- Job: the cover of a pool robot's control panel. Users touch five keys and see lamps through it.
- Datum: centre of the panel's window, on the deck's outer face.
- Deck: 3 mm thick, with a window of 190 x 14 mm, corners of 4. The part fills it flush.
- Deck bosses for 2.9 mm thread-forming screws: 104 mm left and right, 2.5 behind the datum, end faces 11 below it.
- Circuit board: 186 x 18.5 x 1.6 mm, centred 2.5 behind the datum, top face 8.9 below it. Two holes of 3.2 mm lie 88 left and right, 7.5 behind.
- Touch springs, 7 mm high on the board, must reach the window's inside.
- The board is cast in clear liquid resin, poured with the part upside down.
- Chlorinated water to 2.5 m, sun, 0 to 45 °C.
- 20,000 a year.

Resin has to be poured round the board, so the lens is also the mould for it: an open tray, 196 x 24 mm outside, with 2 mm walls. Polycarbonate lets the lamps shine through even when it is tinted dark, and is tough enough for a deck that gets knocked, and one injection moulding gives window, tray and ears together.

The window stands up from the tray as a block of 189.7 x 13.7 mm, which leaves 0.15 mm all round in the deck's opening. It is hollowed from below to 2 mm, so the touch springs reach its inside and it doesn't sink as a thick block would.

Two 5 mm posts hang from the tray's ceiling and set the board's height; 3 mm pegs on their ends pass its holes and locate it until the resin sets. An ear at each end, 3 mm thick with a 3.5 mm hole, lies against the deck's bosses. The screws thus stay outside the resin, and the panel can be replaced.

The model, in CadQuery:

```python
"""Panel lens, drawn where it sits in the robot: the brief's datum lies at (0, -151.5, 161). z points up, +y to the rear, +x to the left."""

import math
import cadquery as cq

FINE = 0.6
WALL, SKIN, THIN = 3.5, 3, 2  # frame pieces; covers; ribs and small pieces
SEAM = 0.3  # gap between covers
SLIP = 0.2
SMALL_CLEAR = 3.5
DECK_Z = 161
PANEL_Y, PANEL_W, PANEL_L = -151.5, 190, 14
TRAY_Y, TRAY_L, TRAY_Z, PANEL_BOARD_Z, PANEL_SCREW_X, PANEL_PEG_X = -149, 24, 147, 150.5, 104, 88
BOARD_T = 1.6
PANEL_HOLES = [(s * PANEL_PEG_X, 5) for s in (1, -1)]


def lean(length, angle=FINE):
    """What a drafted face gains over that length."""
    return length * math.tan(math.radians(angle))


def pad(w, l, r, at, length, angle=FINE):
    """A drafted block, w by l at its root with corners of r, that narrows upwards. w lies along x."""
    outline = cq.Sketch().rect(w, l).vertices().fillet(r)
    return cq.Workplane("XY", origin=at).placeSketch(outline).extrude(length, taper=angle)


def tray_room():
    top = DECK_Z - SKIN - 0.4
    return pad(PANEL_W + 2, TRAY_L - 4, 3, (0, TRAY_Y, TRAY_Z), top - THIN - TRAY_Z).union(
        pad(PANEL_W - 5, PANEL_L - 5, 2, (0, PANEL_Y, top - THIN), DECK_Z - top)
    )


def tray_peg():
    """The board lies on two shouldered pegs."""
    root, shoulder = DECK_Z - SKIN - 1.4, PANEL_BOARD_Z + BOARD_T
    r = (3.2 - SLIP) / 2
    return (
        cq.Workplane("XZ")
        .polyline([
            (0, root),
            (5 / 2 + lean(root - shoulder), root),
            (5 / 2, shoulder),
            (r, shoulder),
            (r, PANEL_BOARD_Z + 0.5),
            (r - 0.4, PANEL_BOARD_Z),
            (0, PANEL_BOARD_Z),
        ])
        .close()
        .revolve(360, (0, 0, 0), (0, 1, 0))
    )


top = DECK_Z - SKIN - 0.4
ears = (
    cq.Workplane("XY", origin=(0, TRAY_Y, TRAY_Z))
    .slot2D(2 * PANEL_SCREW_X + 10, 10)
    .pushPoints([(s * PANEL_SCREW_X, 0) for s in (1, -1)])
    .circle(SMALL_CLEAR / 2)
    .extrude(SKIN)
)
lens = (
    pad(PANEL_W + 6, TRAY_L, 5, (0, TRAY_Y, TRAY_Z), top - TRAY_Z)
    .union(pad(PANEL_W - SEAM, PANEL_L - SEAM, 3.9, (0, PANEL_Y, top), DECK_Z - top))
    .union(ears)
    .cut(tray_room())
)
for x, y in PANEL_HOLES:
    lens = lens.union(tray_peg().translate((x, TRAY_Y + y, 0)))

result = lens
```
